To set a robot's swing axis to zero, a fitter turns the column until a gauge's feeler drops into a mark on the fixed base. This part brings the mark up to the gauge. Its place is a reamed 20 mm hole through the base's 45 mm thick foot, 455 mm from the swing axis. Measured up from the foot's top face, the feeler's tip, a cone that grows to 4 mm across, hangs at 449 mm on the hole's axis and needs a gap of 2 mm above the part. The turning plate that carries the gauge has its underside at 455 mm. A sheet skirt stands 25 mm from the hole's axis. The mark must keep its place for years, through knocks and a feeler's light touch. The plant builds 200 robots a year, with one on each.

The mark must sit 447 mm above the foot and not wander sideways. A slim round post does this, if it is stiff: at 30 mm diameter, 10 N at the top moves it 0.04 mm, which at 455 mm radius is 0.005°. The skirt still clears it by 10 mm.

I choose drawn C45 bar of the finished diameter, so only the ends are turned. The lower end is a ground shank, 20.04 mm by 40 mm, pressed into the reamed hole. Its shoulder rests on the foot and sets the height without adjustment. The mark is a drilled notch, 5 mm wide, 1 mm deep at its wall and 2.5 mm at the drill's point, in the middle of the top face, which the feeler's cone enters.

The part in FreeCAD (millimetres):

```python
"""Zero post."""

import math
import FreeCAD as App
import Part
from FreeCAD import Vector

PRESS = 0.02
LEAD = 0.8  # lead-in chamfers
ZERO_POST_D = 30
ZERO_POST_TOP = 492
FOOT_T = 45


def cone_rise(small, large):
    return (large - small) / 2 / math.tan(math.radians(59))


def turned(*profile):
    """A revolve about Z through (diameter, z)."""
    points = [Vector(d / 2, 0, z) for d, z in profile]
    face = Part.Face(Part.makePolygon(points + points[:1]))
    return face.revolve(Vector(0, 0, 0), Vector(0, 0, 1), 360)


def zero_mark(z, d=5, depth=1):
    """The notch that the gauge's feeler drops into."""
    return turned((0, z), (d, z), (d, z - depth), (0, z - depth - cone_rise(0, d)))


press_d = 20 + 2 * PRESS
top = ZERO_POST_TOP - FOOT_T

post = turned(
    (0, -40),
    (press_d - 2 * LEAD, -40),
    (press_d, -40 + LEAD),
    (press_d, 0),
    (ZERO_POST_D - 2 * LEAD, 0),
    (ZERO_POST_D, LEAD),
    (ZERO_POST_D, top - LEAD),
    (ZERO_POST_D - 2 * LEAD, top),
    (0, top),
)

result = post.cut(zero_mark(top))
Part.show(result)
```
